When a 12 kV switch closes, its main lever swings 50° and latches, and a fixed stop must catch it if it runs on to 53°. The stop sits between two steel plates, 5 mm thick and 44 mm apart, in 12 mm holes whose axis is 65 mm from the lever's shaft; at 53° the lever's straight edge, 12 mm wide and midway between the plates, lies 8 mm from that axis. The drive lets go of the lever before 53°, so the load is the blow of the moving parts, whose force is still to be tested. Rooms are damp; plan for 600 a year.

The lever's edge must meet metal 8 mm from the pin's axis, so the body is 16 mm in diameter. A plain 12 mm pin would let the lever run about 1.8° further, since 2 / 64.5 rad is 1.8°.

The body is 44 mm long and fills the gap between the plates. Each end is turned down to 11.95 mm for 5 mm, the plate's thickness, so it finishes flush. The 2 mm shoulders then trap the pin once the plates are bolted together, and it needs no screw or clip.

The lever strikes the middle of a 49 mm span. C45 yields above 300 N/mm², so the 16 mm section, 402 mm³, stands 4 x 300 x 402 / 49 = 9.8 kN there. Whether the blow stays below that is to be tested.

It is turned from 16 mm bright bar, so that only the ends are machined, and zinc plated against the damp. Small chamfers help both ends into their holes.

The part in CadQuery (millimetres):

```python
"""Overtravel pin."""

import cadquery as cq

PLATE = 5
PLAY = 0.05
FRONT_PLATE_Y = 53
REAR_PLATE_Y = 102
FRONT_BAY = REAR_PLATE_Y - PLATE - FRONT_PLATE_Y
STOP_D = 16
STOP_END = 12

chamfer_size = 0.5

length = FRONT_BAY

end = STOP_END - PLAY
piece = (
    cq.Workplane("XY", origin=(0, 0, -PLATE))
    .circle(end / 2)
    .extrude(length + 2 * PLATE)
    .faces("<Z or >Z")
    .edges()
    .chamfer(chamfer_size)
)
piece = piece.union(cq.Workplane("XY").circle(STOP_D / 2).extrude(length))

result = piece
```
